Halfway along a tracked carrier, a small roller holds up the track's upper run. It needs a fixed stub to turn on, standing out from the hull's side. The hull offers a 24.2 mm hole through 9 mm of steel: the wall and a plate behind it. The roller has two 20 x 47 x 14 mm ball bearings with inner rings 28.6 mm across and a spacer tube between them. Their outermost faces lie 36 and 144 mm from the wall. The closed hub leaves 18 mm of room beyond the farther face. The track's whole upper run weighs only 35 N, but allow 400 N at 90 mm for mud and bouncing. Output is 100 a year.

Bearings rather than load settle this stub. Even 400 N at 90 mm bends the 23.8 mm spigot at the wall with only 27 MPa. It is turned from S355, which can be welded to the hull.

The spigot is 15 mm long, so it stands 6 mm proud inside for a weld all round. A 28 mm collar seats on the wall and ends 36 mm out, where its face stops the first inner ring without touching the outer one.

The journal is ground to 20.01 mm for a close fit in both rings. It ends 0.2 mm inside the farther bearing's face, so that the nut clamps the rings and spacer and not the journal's shoulder. An M16 x 1.5 thread follows, and the whole end reaches 12.8 mm beyond the bearing, within the 18 mm of the hub.

CAD program (build123d, mm):

```python
"""Roller axle."""

from functools import cache
from build123d import *

HULL_W = 760
WALL_T = 2.66
WALL_OUT = HULL_W / 2
PAD_T = 6.35
WELD_SPIGOT = 23.8
TRACK_Y = 470
TRACK_OUT = TRACK_Y - WALL_OUT
RIM_W, DISC_GAP, FACE_RECESS = 26, 68, 3
CAP_SEAT = DISC_GAP / 2 + RIM_W - FACE_RECESS
BEARING_OUT = CAP_SEAT - 3  # from the track's middle
AXLE_D = 28
JOURNAL_D = 20.01
AXLE_THREAD = 16
THREAD_L = 13
LAND, RELIEF, RELIEF_W, NUT_DRAW = 1.2, 1.2, 2.5, 0.2  # journals end NUT_DRAW inside the ring that the nut clamps


def turned(*outline):
    """A half section of (radius, z) points, to revolve about Z."""
    with BuildSketch(Plane.XZ) as half:
        Polygon(*outline, align=None)
    return half.sketch


def threaded_end(shoulder, d=AXLE_THREAD, length=THREAD_L):
    """From a journal's end up to the axis: a land that centres the washer, the relief, the thread."""
    r, land, end = d / 2, shoulder + LAND, shoulder + length
    return [(r, shoulder), (r, land), (r - RELIEF, land), (r - RELIEF, land + RELIEF_W), (r, land + RELIEF_W), (r, end - RELIEF), (r - RELIEF, end), (0, end)]


def journal(d, start, end):
    return [(d / 2, start), (d / 2, end - 0.6), (d / 2 - 0.6, end)]


def stub_outline(root, spigot, d, shoulder, journal_d, end, *thread):
    """A stub axle with z = 0 in the track's middle: spigot, shoulder, journal, thread."""
    r = WELD_SPIGOT / 2
    return [(0, root - spigot), (r - 0.5, root - spigot), (r, root - spigot + 0.5), (r, root), (d / 2, root), (d / 2, shoulder), *journal(journal_d, shoulder, end), *threaded_end(end, *thread)]


ROLLER_AXLE = stub_outline(-TRACK_OUT, WALL_T + PAD_T + 6, AXLE_D, -BEARING_OUT, JOURNAL_D, BEARING_OUT - NUT_DRAW)


def revolved(outline):
    with BuildPart() as p:
        revolve(turned(*outline), Axis.Z)
    return p.part


@cache
def make_roller_axle():
    return revolved(ROLLER_AXLE)


result = make_roller_axle()
```
